Owners must get at the robot's floor brush by hand to cut hair off it. This guard holds the brush in and keeps rugs out. It must go on one way only.

Robot's centre on the floor is zero; x right, y forward, z up.
- Brush: axis at y 28, z 20, radius 20.6 with bristles, x −70.8 to 80. It must reach the floor. Its left end sits on the drive's square. Its right end runs in a bearing cap that slides up into the hood's end wall; the cap's foot, at z 5, x 81.7 to 85.9 and y 20.2 to 35.8, stands on the guard.
- Frame above: a hood with its rim at z 5, outside y 4.2 to 51.8 and x −75.4 to 86, walls 2 mm. Ledges 1 mm proud, 10 wide, with tops at z 17, stand front and rear at x −34 and 58. A notch 6.6 wide lies in the front rim at x 20. A lug for the gear case stands on the hood's front at x −75.6 to −68, from z 5 to 17, and reaches y 56.8.
- The opening in the robot's floor runs from y −1 to 62 and x −88.6 to 88.6.
- A rubber lip, 2 mm thick and ending 1 mm off the floor, is fixed under it behind the brush.

Crossing a door sill, the robot rests on it with up to 35 N. 200,000 a year.

The sill sets the front edge. I run a ski forward to y 61.3 with an underside that climbs at 30°, so a sill lifts the frame and doesn't catch it. Behind it lies a 2 mm plate at z 3 to 5, borne by the hood's rim, so weight under the plate doesn't hang on the clips. Weight on the ski would, if no wall behind it leant on the hood: its tip lies 9.5 mm ahead of the rim, and 35 N there would pull on the two rear clips with 35 × 9.5 / 48.5 = 7 N. The lip fits beneath it.

The window is 30 mm long. At z 5 the bristles span 2 × √(20.6² − 15²) = 28 mm, so they pass. It ends at x 80.4, so the plate beyond it holds up the bearing cap, and with it the brush.

Four clips, 8 mm wide, reach up over the ledges. They are long, so they bend gently: 1.5 × 1.4 × 0.9 / 12.5² = 1.2 % strain, which ABS takes again and again. Barbs at 45° let go to a firm pull, without a tool. A lug at x 20 fits the notch and blocks the guard when it is turned round. Four small lugs inside the hood's ends locate it sideways, and fore and aft with 0.12 mm of play.

It is injection moulded, with slides under the barbs.

The sill's load sizes three things. The first is the hold of the rear clips. If only the clips located the guard fore and aft, a sill would push it back by 0.2 mm, and barbs 0.3 mm shorter would then overlap the rear ledges by only 0.27 mm. Each would take 2,200 × 8 × 1.4³ × 0.27 / (4 × 12.5³) = 1.7 N to bend and, at 45° and a friction of 0.3, 3.1 N to pull off: 6 N for the pair, against 7 N. So the four lugs stand at y 8.4 and 47.6, where they bear on the hood's front and rear walls, and the barbs overlap their ledges by 0.77 mm, or by 0.65 mm at the rear when a sill pushes. The rear pair then holds 2 × 3.1 × 0.65 / 0.27 = 15 N. An owner frees a pair with 18 N.

The second is the ski's root. With an open step behind it, the ski would have a neck 0.78 mm thick at y 54.4. A sill met squarely would load that with 16 N/mm², but one met askew rests on one end: over 20 mm, 35 × 6.9 / (20 × 0.78² / 6) = 119 N/mm², and ABS bears about 40. So the step is filled up to z 6.5 from y 52 forward, save for a gap 12 mm wide at each front clip. The gaps keep 20 mm or more from the ski's ends. The most that the ski then bears is at y 55.7, where it is 1.42 mm thick: 35 × 5.6 / (20 × 1.42² / 6) = 29 N/mm².

The third is a wall that spares the plate's ends beside the window, which are 4 and 5.6 mm wide. Alone they would carry the rear clips' pull forward to y 43: 7 × 39.7 / (9.6 × 2² / 6) = 43 N/mm², and one end would bear more if the sill is met askew. So a wall 2 mm thick stands on the filled step, its back at y 52, and rises to z 15, with the same gaps at the clips. Its top leans on the hood's front, and the lugs hold its foot from inside the hood, 7.5 mm lower. Two more lugs, at x −15 and 40, keep the foot from bowing forward between the ends; they stand 2.6 mm clear of the bristles. The wall takes 35 × 9.5 / 7.5 = 44 N, which over 20 mm bends it with 44 × 8.5 / (20 × 2² / 6) = 28 N/mm². A lug at the end takes as much: 44 × 2.5 / (1.5 × 4² / 6) = 28 N/mm².

The guard tilts a little before the wall bears: by 0.63 mm of slack and 0.31 mm of the wall's own bending, over those 7.5 mm. It turns about the hood's front rim, 48.5 mm ahead of the rear clips, so the plate's ends bend with it by up to 0.94 / 7.5 × 48.5 = 6.1 mm, which loads them with 3 × 2,200 × 2 × 6.1 / (2 × 39.7²) = 26 N/mm² and the rear clips with 4 N.

The part in build123d (millimetres):

```python
"""Roller guard."""

import math
from build123d import *

DRAFT = 0.6  # on the flanks of clips and brace; the rest is too short to need it
WALL = 2.4  # of the dust bin's well, which bounds the opening behind
ROOT_R = 0.6
WELL_Y = (-68.1, -3.4)
ROLLER = (28, 20)
ROLLER_X = (-70.8, 80)
ROLLER_OPENING = (-88.6, 88.6, WELL_Y[1] + WALL, 62)  # in the floor
HOOD_R, HOOD_X, HOOD_Z = 21.5, (-73.4, 84), 5  # its inside
ROLLER_CASE_X = -75.5
CLIP_X, CLIP_LEDGE_Z, GUARD_KEY_X = (-34, 58), 17, 20
BARB_Z = CLIP_LEDGE_Z + 0.82
ADD, CUT = Mode.ADD, Mode.SUBTRACT
ACROSS = Plane.YZ  # sketches in (y, z), levels in x
FAR = 200  # beyond the body


def slope(rise, angle=DRAFT):
    return rise * math.tan(math.radians(angle))


def rect(x0, x1, y0, y1, r=0):
    with BuildSketch() as outline:
        with Locations(((x0 + x1) / 2, (y0 + y1) / 2)):
            RectangleRounded(abs(x1 - x0), abs(y1 - y0), r) if r else Rectangle(abs(x1 - x0), abs(y1 - y0))
    return outline.face()


def around(at, w, h, r=0):
    return rect(at[0] - w / 2, at[0] + w / 2, at[1] - h / 2, at[1] + h / 2, r)


def polygon(*points, r=0):
    """r rounds every corner; a point's third number rounds that one."""
    with BuildSketch() as outline:
        Polygon(*[point[:2] for point in points], align=None)
        for x, y, radius in (point for point in points if len(point) > 2):
            fillet(outline.vertices().sort_by_distance((x, y, 0))[0], radius)
        if r:
            fillet(outline.vertices(), r)
    return outline.face()


def grown(outline, by):
    return Face(outline.outer_wire().offset_2d(by, kind=Kind.INTERSECTION))


def drafted(outline, z0, z1, angle=DRAFT, on=Plane.XY):
    """The outline, full size at level z0 and drawn in by the angle on its way to z1 (let out, if that is negative)."""
    body = Solid.extrude(outline.moved(Location((0, 0, z0))), (0, 0, z1 - z0))
    if angle:
        sides = [face for face in body.faces() if abs(face.normal_at().Z) < 0.5]
        body = body.draft(sides, Plane((0, 0, z0), z_dir=(0, 0, z1 - z0)), angle)
    return body.moved(on.location)


def face_at(body, z):
    return min(body.faces().filter_by(Plane.XY), key=lambda face: abs(face.center().Z - z))


def rooted(outline, z0, z1, r=ROOT_R, angle=DRAFT):
    """A drafted extrusion with a fillet round its foot, on a thin sole that lies in the wall that it stands on."""
    body = drafted(outline, z0, z1, angle)
    if not r:
        return body
    body = body.fuse(drafted(grown(outline, r + 0.05), z0, z0 + math.copysign(0.2, z0 - z1), 0))
    return body.fillet(r, face_at(body, z0).inner_wires()[0].edges())


def pad(outline, z0, z1, mode=ADD, angle=DRAFT, on=Plane.XY, twin=False, root=0):
    """Adds or cuts a drafted extrusion; twin: and its mirror image on the left; root: the fillet at its foot."""
    body = rooted(outline, z0, z1, root, angle).moved(on.location)
    add([body, body.mirror(Plane.YZ)] if twin else body, mode=mode)


def plate(outline, z0, z1, mode=ADD, on=Plane.XY, twin=False):
    """Adds or cuts an extrusion that is too short to need draft, or isn't moulded."""
    pad(outline, z0, z1, mode, 0, on, twin)


HOOD_Y = tuple(ROLLER[0] + side * (HOOD_R + 2 + slope(ROLLER[1] - HOOD_Z, 1)) for side in (-1, 1))  # its outside, at the rim


def guard_key(gap):
    """A lug on the guard and its notch in the hood's front rim: turned round, the guard doesn't go on."""
    return around((GUARD_KEY_X, HOOD_Y[1] - 1), 6 + 2 * gap, 2 + 2 * gap)


GUARD_Z, GUARD_OPENING = (HOOD_Z - 2, HOOD_Z), (ROLLER[0] - 15, ROLLER[0] + 15)
SKI_X, SKI_TIP = ROLLER_CASE_X + 8, ROLLER_OPENING[3] - 0.7
SKI = ((HOOD_Y[1] + 0.7, GUARD_Z[0]), (SKI_TIP, GUARD_Z[0] + slope(SKI_TIP - HOOD_Y[1] - 0.7, 30)))  # its underside lifts the frame over a sill
BRACE = ((52, HOOD_Z), (52.1, 15), (53.9, 15), (54, 6.5, ROOT_R), (56.5, 6.5), (55, HOOD_Z))  # fills the step behind the ski, and rises as a wall
BRACE_X = (SKI_X + 0.5, *[x + side * 6 for x in CLIP_X for side in (-1, 1)], HOOD_X[1] - 0.5)  # from, to, from, to: it leaves gaps at the front clips

low, high = GUARD_Z
with BuildPart() as guard:
    plate(rect(HOOD_X[0] - 2, HOOD_X[1] + 2, HOOD_Y[0] - 2.7, HOOD_Y[1] + 2.7, 2), low, high)
    chamfer(guard.faces().sort_by(Axis.Z)[0].edges(), 1)
    plate(polygon(*SKI, (SKI_TIP, SKI[1][1] + 1.6), (HOOD_Y[1] + 2.7, high + 0.8), (HOOD_Y[1] + 2.6, high), (SKI[0][0], high)), SKI_X, HOOD_X[1], on=ACROSS)
    plate(polygon(*SKI, (SKI_TIP, low)), -FAR, FAR, CUT, ACROSS)
    plate(rect(ROLLER_X[0] - 0.6, ROLLER_X[1] + 0.4, *GUARD_OPENING, 1), low, high, CUT)
    # the brace leans on the hood's front when a sill lifts the ski
    for x0, x1 in zip(BRACE_X[::2], BRACE_X[1::2]):
        add(drafted(polygon(*BRACE), x0, x1, 0, ACROSS) & drafted(rect(x0, x1, -FAR, FAR), high, CLIP_LEDGE_Z))
    # lugs inside the hood's ends and front, the key, and four long clips whose 45 degree barbs let go to a firm pull
    for x in (HOOD_X[0] + 0.9, HOOD_X[1] - 0.9):
        for y in (ROLLER[0] - 19.6, ROLLER[0] + 19.6):  # these also bear on the hood's front and rear walls
            plate(around((x, y), 1.5, 4), high, high + 2.5)
    for x in (-15, 40):  # clear of the key, and of the slides under the barbs
        plate(around((x, ROLLER[0] + 20.6), 8, 2), high, high + 2.5)
    plate(guard_key(0), high, high + 2.7)
    plate(around((GUARD_KEY_X, HOOD_Y[1]), 6, 1), high, high + 2.7)  # joins the key to the brace: a slit there would be too thin to mould
    for edge, way in zip(HOOD_Y, (-1, 1)):
        back, face, tip = edge + way * 2.6, edge + way * 1.2, edge + way * 0.1
        clip = polygon((back, high), (back - way * 0.2, CLIP_LEDGE_Z + 2.6), (face + way * 0.4, CLIP_LEDGE_Z + 2.6), (tip, BARB_Z + 0.3), (tip, BARB_Z),
                       (face - way * 0.13, BARB_Z - 0.97), (face, high))
        for x in CLIP_X:
            add(drafted(clip, x - 5, x + 5, 0, ACROSS) & drafted(rect(x - 4, x + 4, -FAR, FAR), high, CLIP_LEDGE_Z + 3))

result = guard.part
```
